- Carries a shin cuff from the outside of a powered shank round to the front of the leg.
- Datum: straight below the knee's axis, in the plane of the knee drive's output face, at the cuff's height; x forward, y outward, z along the leg.
- Shank frame: a flat face at y = 49, about 54 mm wide in x, with two M5 threads at x = -19 and 19.
- Shank strut: 30 mm wide in x, from y = 43 to 59. At the leg's shortest setting its end stands 10 mm below the datum.
- Cuff: a flat boss at x = 74, centred on y = -57 and 18 mm long in z. Two M5 screws come from inside it at y = -68 and -46.
- The cuff has a 6 mm flat in front, centred on y = -57, between arcs of radius 68 about y = -54 and -60; stay outside it.
- A strap returns round a 6 mm bar, parallel to z, at x = 54, y = -120.
- A cover surrounds the part from x = 14 to 38: 29 mm wide in z, roof at y = 67.5. Foam seals that gap.
- Load: 110 N m at the knee, 128 mm above, so 860 N fore and aft at the cuff.
- Both legs need one; 40 a year.

860 N at the cuff, on a lever of over 100 mm, bends this part hard at its root, so I mill it from 7075-T6 plate. A bent bar would have to hold three interfaces in place through its bends.

The plate lies across the leg, with its depth in the plane of bending. It is 12 mm thick round the shin. From y = 34 outward it steps up to 20 mm, with a foot 14 mm deep. Just below the step the moment is 860 N x 91 mm = 78 N m. The section there is 12 x 15 mm, which gives about 175 MPa, against a yield near 500.

The foot has two clearance holes for M5. At the leg's shortest setting the strut's end touches the foot's lower edge, with no gap. The holes give 0.25 mm of play, so push the foot up, toward the knee, before tightening. The arc is 11 mm deep at the cuff, all of it thread for the two screws. It ends in a 12 mm eye with a press fit for the bar. The shape is symmetrical about its mid-plane, so one piece turned over serves the other leg.

The part in CadQuery (millimetres):

```python
"""Calf bow. It lies across the leg: x forward, y outward. Turned over, it serves the other leg."""

import math
import cadquery as cq

CLEAR = {3: 3.4, 4: 4.5, 5: 5.5, 6: 6.6, 8: 9}
TIGHT = 0.02


def at_angles(circle, angles):
    return [(circle / 2 * math.cos(math.radians(a)), circle / 2 * math.sin(math.radians(a))) for a in angles]


def pairs(*points):
    """Each point and its mirror image across the x axis."""
    return [(x, way * y) for x, y in points for way in (1, -1)]


FLANK_Z = {"hip": 60, "knee": 49}
CALF_CUFF = {"r": 68, "flat": 3, "wide": 70, "x": 128, "z": -57, "tape": (50, (0,))}
BOW_T, BOW_DEEP, BOW_ARC, BOW_BAR, CALF_BOSS = 12, 11, 48, 6, 6
BOW_SEAT = CALF_CUFF["r"] + CALF_BOSS
BOW_ROOT_T, BOW_ROOT_DEEP, BOW_ROOT_FROM = 20, 14, 34   # the root passes the knee's whole torque
BOW_FOOT_SCREWS, BOW_Z = pairs((CALF_CUFF["x"], 19)), FLANK_Z["knee"]
BOW_SEAT_SCREWS = (-11, 11)
BOW_FOOT = 25


def bow_bar_at():
    """Where the strap bar stands in the bow: forward, outward."""
    (x, y), = at_angles(2 * (BOW_SEAT + 7), [-BOW_ARC])
    return x, CALF_CUFF["z"] - CALF_CUFF["flat"] + y


def calf_bow(thick):
    """The bow's outline as a plate, centred on z = 0."""
    foot, mid, front, end = BOW_Z, CALF_CUFF["z"], BOW_SEAT + BOW_DEEP, bow_bar_at()
    # x, y, corner radius
    corners = [
        (-BOW_FOOT, foot, 0), (44, foot, 6), (BOW_SEAT, mid + 40, 30), (BOW_SEAT, mid - 30, 30),
        (end[0] - 3.5, end[1] + 2, 0), (end[0] + 3.5, end[1] - 3, 0),
        (front, mid - 33, 38), (front, mid + 43, 38), (56, foot + BOW_ROOT_DEEP, 14), (-BOW_FOOT, foot + BOW_ROOT_DEEP, 0),
    ]
    plate = cq.Workplane("XY").polyline([(x, y) for x, y, _ in corners]).close().extrude(thick / 2, both=True)
    for x, y, r in corners:
        if r:
            plate = plate.edges(cq.selectors.NearestToPointSelector((x, y, 0))).fillet(r)

    # the eye's seam points into the plate, clear of the filleted edges
    eye = (
        cq.Workplane(cq.Plane(origin=(*end, 0), xDir=(1, 1, 0), normal=(0, 0, 1)))
        .circle(BOW_BAR)
        .extrude(thick / 2, both=True)
    )
    return (
        plate.union(eye)
        .edges("|Z")
        .filter(lambda e: abs(math.dist((e.Center().x, e.Center().y), end) - BOW_BAR) < 0.01)
        .fillet(6)
    )


root_zone = cq.Workplane("XY").box(200, 100 - BOW_ROOT_FROM, BOW_ROOT_T + 2).translate((0, (100 + BOW_ROOT_FROM) / 2, 0))

bar_hole = (
    cq.Workplane("XY", origin=(*bow_bar_at(), 0))
    .circle((BOW_BAR - TIGHT) / 2)
    .extrude(BOW_T / 2, both=True)
)
foot_holes = (
    cq.Workplane("XZ", origin=(0, BOW_Z, 0))
    .pushPoints([(y, 0) for _, y in BOW_FOOT_SCREWS])
    .circle(CLEAR[5] / 2)
    .extrude(-BOW_ROOT_DEEP)
)
seat_holes = (
    cq.Workplane("YZ", origin=(BOW_SEAT, CALF_CUFF["z"], 0))
    .pushPoints([(y, 0) for y in BOW_SEAT_SCREWS])
    .circle(5 / 2)
    .extrude(BOW_DEEP)
)

result = (
    calf_bow(BOW_T)
    .union(calf_bow(BOW_ROOT_T).intersect(root_zone))
    .cut(bar_hole)
    .cut(foot_holes)
    .cut(seat_holes)
)
```
